At the front of each rubber track on a firefighting robot an idler wheel turns between the two arms of a fork. Design the fixed axle that it turns on.

- Datum: the idler's middle plane. The arms' inner faces lie 44 mm to each side. The arms are 5 mm thick, with 9 mm holes for M8 × 20 screws from outside.
- The idler has a 6002 bearing (15 × 32 × 9) at each end, with outer faces 41 mm from the datum.
- A loose ring, 2.8 mm long, fills the gap between one bearing and its arm. The other gap is the axle's to fill.
- The wheel goes on from one end, on the bench.
- Up to 7 kN across the axle (5.7 rearward and 4.1 down), shared by the two bearings.
- Wet, muddy, and washed down after use.
- Yearly need: 40.

The axle stands in mud and water and has to let its bearings slide off years later, so it is turned from stainless 303 and passivated.

It is 88 mm long, the full gap between the arms, and each end is tapped M8, 18 mm deep, so the screws clamp the arms against its end faces. One end has a 20 mm collar, 3 mm long, which fills the gap beside the first bearing and touches only its inner ring. From there it is a plain 15 mm to the other end, so bearings, wheel and ring all slide on from that side. The 2.8 mm ring in a 3 mm gap leaves 0.2 mm of end float.

Each bearing brings 3.5 kN at 7.5 mm from its arm, or 26 N m. On 15 mm with the M8 hole through the middle (section modulus 304 mm³) that is 86 MPa.

The part in CadQuery (millimetres):

```python
"""Idler axle."""

import cadquery as cq

PITCH = {3: 0.5, 4: 0.7, 5: 0.8, 6: 1, 8: 1.25, 10: 1.5, 12: 1.75, 16: 2}
EDGE = 0.5  # broken edge and lead-in
IDLER_W = 82
FORK_GAP = 88
B6002 = (15, 32, 9)


def core(d):
    return {8: 6.8, 12: 10.2}.get(d, d - PITCH[d])


def tapped_end(body, end, d, depth):
    """Cuts a blind thread and its core hole into the end face picked by the selector."""
    body = body.faces(end).workplane().hole(core(d), depth + 3 * PITCH[d])
    return body.faces(end).workplane().hole(d, depth)


def make_idler_axle(gap, width):
    head = (gap - width) / 2
    body = (
        cq.Workplane("XY", origin=(0, 0, -gap / 2))
        .circle(20 / 2)
        .extrude(head)
        .faces(">Z")
        .workplane()
        .circle(B6002[0] / 2)
        .extrude(gap - head)
        .faces("<Z or >Z")
        .edges()
        .chamfer(EDGE)
    )
    for end in ("<Z", ">Z"):
        body = tapped_end(body, end, 8, 18)
    return body


result = make_idler_axle(FORK_GAP, IDLER_W)
```
